Base and front-to-back guide of a microscope's slide mover; 1,500 a year. Datum: centre of the guide's front end, at the level of the stage plate's top (x right, y back, z up).

- Plate: left edge x = 8, back edge y = 7.2. M4 thumbscrews at x = 13.5 and 47.5, 2 mm dowels at x = 18.8 and 42.3, all at y = 3.6. Shanks leave 5.6 mm for the foot.
- Carriage, 16 mm wide, slides at z = 9.7. Its brass dovetail has a 5 mm mouth, 60 degree flanks for the first 2.8 mm, then straight sides to 3.9 mm depth; a gib needs 1 mm on the left.
- Gib screws: M1.6, z = 7.9, y = 2, 17, 29, 41.
- Pinion along x at y = 14, z = 4.18, 4.4 mm across the teeth. Its 4.825 mm sleeve enters at x = -11.2; its 4.625 mm bush sits 15.5 to 17.5 mm further in.
- Stop pin: 2 mm, x = 5.9, y = 6.4; takes 167 N.
- Vernier: two M1.6 screws, 6 mm either side of the pinion, on the sleeve's face.
- A 30 N press on the carriage's knob, 45 mm in front and 32 mm left of the guide.

The guide, the pinion bearings and the clamp all depend on each other's position, so I mill them in one piece of aluminium 6061. It is a guide block 16 x 43.4 x 9.7 mm with an arm 5.6 mm high along the plate's back edge.

The dovetail way is 4.1 mm deep, 0.2 mm more than the tongue, and open at both ends for the cutter. The pinion's 4.7 mm bore breaks through the way's floor, which lets the teeth reach the rack. The sleeve's seat is 4.8 mm and the bush's 4.6 mm, so both press in and the 4.4 mm teeth still pass. A boss 3.2 mm proud lengthens the bearing and carries the vernier. One gib screw lies behind it, so its hole is opened to 1.8 mm through the boss.

A ledge 1.2 mm deep runs along the arm's front. It would leave only 0.15 mm of wall before each thumbscrew hole, so above the ledge those holes are open to the front. The outline's inside corners have a 2.2 mm radius.

CAD program (CadQuery, mm):

```python
"""Foot."""

from math import radians, tan
import cadquery as cq

PLAY = 0.03  # margin for picking edges
CORNER_R = 1.1  # milled corners
M1_6, M4 = 1.6, 4
PITCH = {M1_6: 0.35, M4: 0.7}
CLEARANCE = {M1_6: 1.8, M4: 4.5}  # ISO 273 holes
SMALL_TAP = 2.5
TAP_ROOM = 1.6
STAGE = 5.5
DECK, SHOULDER = STAGE + 10.2, 0.5  # STAGE, DECK and BED are heights over the stage plate's underside
BED = DECK - SHOULDER  # the carriage slides here
FLANK = 60
SLOPE = 1 / tan(radians(FLANK))
GIB_ROOM = 1
GUIDE_X, GUIDE_Y, GUIDE_W, GUIDE_L, GUIDE_H = -32.3, 17.6, 16, 43.4, BED - STAGE
FOOT_L, FOOT_W, FOOT_H, LEDGE_W, LEDGE_H, LEDGE_R = 48, 7.2, 5.6, 1.2, 2.5, 2
BOSS_W, BOSS_L = 3.2, 18
BOSS_X = GUIDE_X - GUIDE_W / 2 - BOSS_W
THUMB_X, THUMB_PITCH = -18.8, 34
THUMBS = [(x, GUIDE_Y + FOOT_W / 2) for x in (THUMB_X, THUMB_X + THUMB_PITCH)]
DOWELS = [(x, THUMBS[0][1]) for x in (-13.5, 10)]
DOWEL_L = 6
DOWEL_PROUD = 2.5
Y_MOUTH = 5
Y_WAY = 4.1
Y_GIB_DEPTH = 1.8
Y_GIB_SCREWS = (2, 17, 29, 41)
RACK_Y = 40.1
RACK_T = 3.9
Y_RANGE = (-32, 6)
PIN_X, PIN_Y, PIN_D, PIN_L, PIN_PROUD = 5.9, 24, 2, 4, 1.5
BUSH_D = 4.6
BORE_D = 4.7
SEAT_D = 4.8
SPIGOT_L = 4
THRUST_L = 0.8
TEETH_AT = SPIGOT_L + THRUST_L  # from the housing's face
MODULE = 0.3
TEETH = 12
SHIFT = 0.4
Y_BUSH_AT = 15.5
PINION_BORE_L = 18
PINION_Z = BED - RACK_T + MODULE - MODULE * (TEETH / 2 + SHIFT)
VERNIER_DIVISIONS = 10
VERNIER_STEP = 0.9
Y_VERNIER_SCREWS = (-6, 6)
PINION_Y = RACK_Y + (sum(Y_RANGE) + VERNIER_DIVISIONS * VERNIER_STEP) / 2


def flank(mouth, depth):
    """Half the width of a dovetail at this depth."""
    return mouth / 2 + depth * SLOPE


def way(mouth, depth):
    """Corners of a dovetail way that widens from v = 0, with room for the gib on its -u side."""
    return [(mouth / 2, 0), (flank(mouth, depth), depth), (-flank(mouth, depth) - GIB_ROOM, depth), (-mouth / 2 - GIB_ROOM, 0)]


FOOT_THUMBS, FOOT_DOWELS = ([(x - GUIDE_X, y - GUIDE_Y) for x, y in holes] for holes in (THUMBS, DOWELS))
BOSS_AT = (BOSS_X - GUIDE_X, PINION_Y - GUIDE_Y, PINION_Z - STAGE)
BOSS_FACE = cq.Plane(origin=BOSS_AT, xDir=(0, 1, 0), normal=(-1, 0, 0))
GIB_FACE = cq.Plane(origin=(-GUIDE_W / 2, 0, GUIDE_H - Y_GIB_DEPTH), xDir=(0, 1, 0), normal=(-1, 0, 0))


def foot_blank():
    """The outline at full height, with its inside corners rounded."""
    return (
        cq.Workplane("XY")
        .moveTo(-GUIDE_W / 2, 0)
        .lineTo(FOOT_L, 0)
        .threePointArc((FOOT_L + FOOT_W / 2, FOOT_W / 2), (FOOT_L, FOOT_W))
        .lineTo(GUIDE_W / 2, FOOT_W)
        .lineTo(GUIDE_W / 2, GUIDE_L)
        .lineTo(-GUIDE_W / 2, GUIDE_L)
        .lineTo(-GUIDE_W / 2, BOSS_AT[1] + BOSS_L / 2)
        .lineTo(BOSS_AT[0], BOSS_AT[1] + BOSS_L / 2)
        .lineTo(BOSS_AT[0], BOSS_AT[1] - BOSS_L / 2)
        .lineTo(-GUIDE_W / 2, BOSS_AT[1] - BOSS_L / 2)
        .close()
        .extrude(GUIDE_H)
        .edges("|Z")
        .filter(lambda e: abs(abs(e.Center().x) - GUIDE_W / 2) < PLAY and PLAY < e.Center().y < GUIDE_L - PLAY)
        .fillet(2 * CORNER_R)
    )


foot = foot_blank().cut(
    cq.Workplane("XY", origin=(GUIDE_W / 2, 0, FOOT_H)).box(FOOT_L, GUIDE_L, GUIDE_H, centered=False)
)

# above the ledge the thumbscrew holes are open to the front
ledge = (
    cq.Workplane("XY", origin=(GUIDE_W / 2, -FOOT_W, LEDGE_H))
    .box(FOOT_L + FOOT_W - GUIDE_W / 2, FOOT_W + LEDGE_W, FOOT_H, centered=False)
    .edges("|Z")
    .fillet(LEDGE_R)
)
slots = (
    cq.Workplane("XY", origin=(0, 0, LEDGE_H))
    .pushPoints([(x, y / 2) for x, y in FOOT_THUMBS])
    .rect(CLEARANCE[M4], FOOT_W / 2)
    .extrude(FOOT_H)
)
foot = foot.cut(ledge).cut(slots)

dovetail = cq.Plane(origin=(0, 0, GUIDE_H), xDir=(1, 0, 0), normal=(0, 1, 0))
foot = foot.cut(cq.Workplane(dovetail).polyline(way(Y_MOUTH, Y_WAY)).close().extrude(GUIDE_L))

foot = foot.cut(cq.Workplane("XY").pushPoints(FOOT_THUMBS).circle(CLEARANCE[M4] / 2).extrude(GUIDE_H))
foot = foot.cut(
    cq.Workplane("XY").pushPoints(FOOT_DOWELS).circle(PIN_D / 2).extrude(DOWEL_L - DOWEL_PROUD + 0.5)
)
foot = foot.cut(
    cq.Workplane("XY", origin=(PIN_X, PIN_Y - GUIDE_Y, GUIDE_H)).circle(PIN_D / 2).extrude(-(PIN_L - PIN_PROUD))
)

for d, depth in ((SEAT_D, TEETH_AT), (BORE_D, Y_BUSH_AT), (BUSH_D, PINION_BORE_L)):
    foot = foot.cut(cq.Workplane(BOSS_FACE).circle(d / 2).extrude(-depth))

# blind tapped holes, with their tap drill
for d, depth in ((M1_6, SMALL_TAP), (M1_6 - PITCH[M1_6], SMALL_TAP + TAP_ROOM * PITCH[M1_6])):
    foot = foot.cut(
        cq.Workplane(BOSS_FACE).pushPoints([(u, 0) for u in Y_VERNIER_SCREWS]).circle(d / 2).extrude(-depth)
    )

foot = foot.cut(
    cq.Workplane(GIB_FACE).pushPoints([(y, 0) for y in Y_GIB_SCREWS]).circle(M1_6 / 2).extrude(-GUIDE_W / 2)
)
foot = foot.cut(
    cq.Workplane(GIB_FACE).center(Y_GIB_SCREWS[1], 0).circle(CLEARANCE[M1_6] / 2).extrude(BOSS_W)
)

result = foot
```
